This is the rocking half of a toy clothespin that carries a painter figure and an easel. Sizes are from the coil axis, which lies in the plane where the halves meet; "forward" is toward the jaws.

- Lower half: 10 mm wide, 43 mm forward, 29 mm back. The jaws shut on each other up to 37.5 mm forward.
- Spring: coil 5.4 mm across, half sunk in each half. A 1.2 mm cross end presses down 16 mm forward, its centre 4.6 mm up, and bends round the near flank.
- Two feet of 1.5 mm wire, flattened to 2.9 x 0.6 mm, enter from the flanks 34 mm forward and 2.75 mm up. They must not turn.
- A 0.8 mm wire passes down through the jaw, working between 24.6 and 26.5 mm forward. Its 3.2 x 1.65 mm eye must pass too.
- A 1.5 mm easel leg enters the handle 17.7 mm back, 2.5 mm to the near side, its top leaning 10.5° toward the coil.
- Spring moment 144 N·mm. A 70 N pinch is backed by a stop 20 to 26 mm back.
- 200 a year.

The half is a small beam with holes from three directions, so I use bamboo with the grain lengthwise. One side profile, 72 mm long and 5.5 mm thick, is routed right across the 10 mm width. The coil seat, the spring notch, two grip notches and the tapered handle all come from that cut.

Over the seat 2.78 mm of wood remains. The spring's 144 N·mm gives 144 / (10 x 2.78² / 6) = 11 MPa there, which is low for bamboo.

The spring notch is 1.5 mm deep, steep toward the jaw and ramped toward the handle. It is countersunk at the near flank to clear the wire's bend.

The remaining openings are made in a jig:
- The link gets a 2 x 3.8 mm slot, sized by its eye.
- The easel leg gets a tilted 1.6 mm hole.
- The foot hole is chain-drilled and broached to 3 x 0.7 mm at its sides and 1.6 mm high in the middle, so the flats cannot turn.

Tumbling eases the edges.

The model, in CadQuery:

```python
"""Upper half. The rocking half, with holes for the easel's back leg, the link and the feet.

x runs back from the jaw tips, so the coil axis is at x = 43; z runs up from the plane where the halves meet.
The near side is toward -y.
"""

from math import asin, atan2, cos, degrees, radians, sin, tan
import cadquery as cq

PIN_L, PIN_W, HALF_T = 72, 10, 5.5  # the long edges, which tumbling eases, are drawn sharp
MOUTH_L, TIP_T, TIP_R = 5.5, 1.4, 0.7
GRIPS = [(17.5, 7, 2.7), (30.5, 4.5, 1.8)]  # place, length, depth
NOTCH_X, NOTCH_DEPTH, NOTCH_R, RAMP_ANGLE = 27, 1.5, 1.5, 35
RELIEF_D, RELIEF_ANGLE = 4.2, 60  # the notch is countersunk under the spring's bend
COIL_X, SEAT_PLAY = 43, 0.05
FOOT_X, FOOT_Z = 9, HALF_T / 2
KEYWAY_W, KEYWAY_H = 3, 0.7  # the foot hole is opened along the grain for the flats of the feet
GUIDE_X, GUIDE_W, GUIDE_L = 17.8, 2, 3.8  # the link's hole is drawn out, to pass its eye and its sway
SPRING_D = 1.2
COIL_R = 2.1
WIRE_D = 1.5
WIRE_HOLE = 1.6
PROP_R, PROP_Y = 18, -2.5
SEAT_R = COIL_R + (SPRING_D + SEAT_PLAY) / 2
AXLE = (COIL_X, 0, COIL_R - (SPRING_D + WIRE_D) / 2)
DECK_H = HALF_T - AXLE[2]
TAPER = degrees(atan2(HALF_T - TIP_T, PIN_L - COIL_X))
HANDLE_T = HALF_T - PROP_R * tan(radians(TAPER))
PEG_MID = degrees(asin((DECK_H - HANDLE_T / 2) / PROP_R))


def half_profile():
    """The side view that both halves of the pin share."""
    profile = (
        cq.Sketch()
        .polygon([(0, HALF_T), (0, HALF_T - TIP_T), (MOUTH_L, 0), (COIL_X, 0),
                  (PIN_L, HALF_T - TIP_T), (PIN_L, HALF_T), (0, HALF_T)])
        .vertices("<X or >X")
        .fillet(TIP_R)
        .reset()
    )
    for x, length, depth in GRIPS:
        radius = depth / 2 + length**2 / (8 * depth)
        profile = profile.push([(x, depth - radius)]).circle(radius, mode="s").reset()
    profile = profile.push([(COIL_X, 0)]).circle(SEAT_R, mode="s").reset()
    # The spring's notch: steep toward the jaw, ramped toward the handle
    floor_z = HALF_T - NOTCH_DEPTH
    ramp = radians(RAMP_ANGLE)
    notch = (
        cq.Workplane("XY")
        .moveTo(NOTCH_X - NOTCH_R, floor_z + NOTCH_R)
        .threePointArc(
            (NOTCH_X, floor_z),
            (NOTCH_X + NOTCH_R * sin(ramp), floor_z + NOTCH_R - NOTCH_R * cos(ramp)),
        )
        .polarLine(HALF_T, RAMP_ANGLE)
        .close()
    )
    return profile.face(notch.val(), mode="s").reset()


def plain_half():
    """Either half before it is drilled."""
    return (
        cq.Workplane("XZ", origin=(0, PIN_W / 2, 0))
        .placeSketch(half_profile())
        .extrude(PIN_W)
        .copyWorkplane(cq.Workplane("XZ", origin=(NOTCH_X, -PIN_W / 2, HALF_T)))
        .pushPoints([(0, 0)])
        .cskHole(SPRING_D, RELIEF_D, RELIEF_ANGLE)
    )


def foot_keyway():
    """The end view of the foot hole: as high as the wire in the middle, and as thin as the flats at its sides."""
    w, h, top = KEYWAY_W / 2, KEYWAY_H / 2, WIRE_HOLE / 2
    return [(w, -h), (w, h), (h, top), (-h, top), (-w, h), (-w, -h), (-h, -top), (h, -top)]


peg_hole = (
    cq.Workplane("XY", origin=AXLE)
    .transformed(rotate=(0, -PEG_MID, 0))
    .transformed(offset=(PROP_R, PROP_Y, -HALF_T))
    .circle(WIRE_HOLE / 2)
    .extrude(2 * HALF_T)
)
guide = cq.Workplane("XY").center(GUIDE_X, 0).slot2D(GUIDE_L, GUIDE_W).extrude(HALF_T)
foot_hole = (
    cq.Workplane("XZ", origin=(FOOT_X, PIN_W / 2, FOOT_Z))
    .polyline(foot_keyway())
    .close()
    .extrude(PIN_W)
)

result = plain_half().cut(peg_hole).cut(guide).cut(foot_hole)
```
